Chain sheaves at the top of a lift mast are held between pairs of lugs on a crossmember, and one lug design should serve all four places. The crossmember is a plate 20 mm thick and 130 mm high, cut away from below to 85 mm where the lugs stand. From the top of its rear face, the 30 mm sheave pin lies 21 mm back and 90 mm up. Both strands of the chain pull down, so each lug carries up to 13 kN. The sheave is 50 mm wide and runs between lug faces 51 mm apart. Nothing may stand out past the crossmember's front face, because another mast stage travels there. That makes 1200 lugs a year.

The pull is straight down, so the lug should stand on the crossmember and not just hang from a weld. It has a step: an 18 mm ledge sits on top of the plate, and an 80 mm tail runs down its rear face. The ledge takes the 13 kN. The welds along the tail hold the small moment from the 30 mm between the pin and the ledge's middle, 0.39 kN m.

It is laser-cut from 12 mm S355 in one flat outline. The pin presses its hole with 36 MPa. Above the crossmember the lug is 75 mm wide and almost centred under the pin, so it is in nearly pure compression at about 14 MPa.

The front edge stays 2 mm behind the crossmember's front face. The hole is 30.3 mm, so the pin still slides through both lugs after welding. With no handed features, the same piece fits on either side of a sheave.

CAD program (CadQuery, mm):

```python
"""Sheave lug, drawn at its place in the truck: x runs forward, z up. The top of the crossmember's rear face is at x = 980, z = 3220."""

import cadquery as cq

RAIL_W = 148
MIDDLE_X = 1074  # middle of the rail
TIE_T = 20
TIE_H = 130
MIDDLE_TIES = (200, 1480, 2740, 3090)
SHEAVE_PIN = 30
LUG_T = 12
SHEAVE_X = 959
SHEAVE_Z = 3310
SIDE = "XZ"

MIDDLE_BACK = MIDDLE_X - RAIL_W / 2

top = MIDDLE_TIES[-1] + TIE_H
plate = (
    cq.Workplane(SIDE)
    .polyline([
        (MIDDLE_BACK - TIE_T, top - 80),
        (MIDDLE_BACK - TIE_T, top),
        (MIDDLE_BACK - 2, top),
        (MIDDLE_BACK - 2, SHEAVE_Z + 36),
        (SHEAVE_X - 36, SHEAVE_Z + 36),
        (SHEAVE_X - 36, top - 10),
        (MIDDLE_BACK - TIE_T - 15, top - 80),
    ])
    .close()
    .moveTo(SHEAVE_X, SHEAVE_Z)
    .circle((SHEAVE_PIN + 0.3) / 2)
    .extrude(-LUG_T)
)
plate = plate.edges("|Y and >Z").fillet(32)
plate = plate.edges(cq.selectors.NearestToPointSelector((SHEAVE_X - 36, LUG_T / 2, top - 10))).fillet(40)

result = plate
```
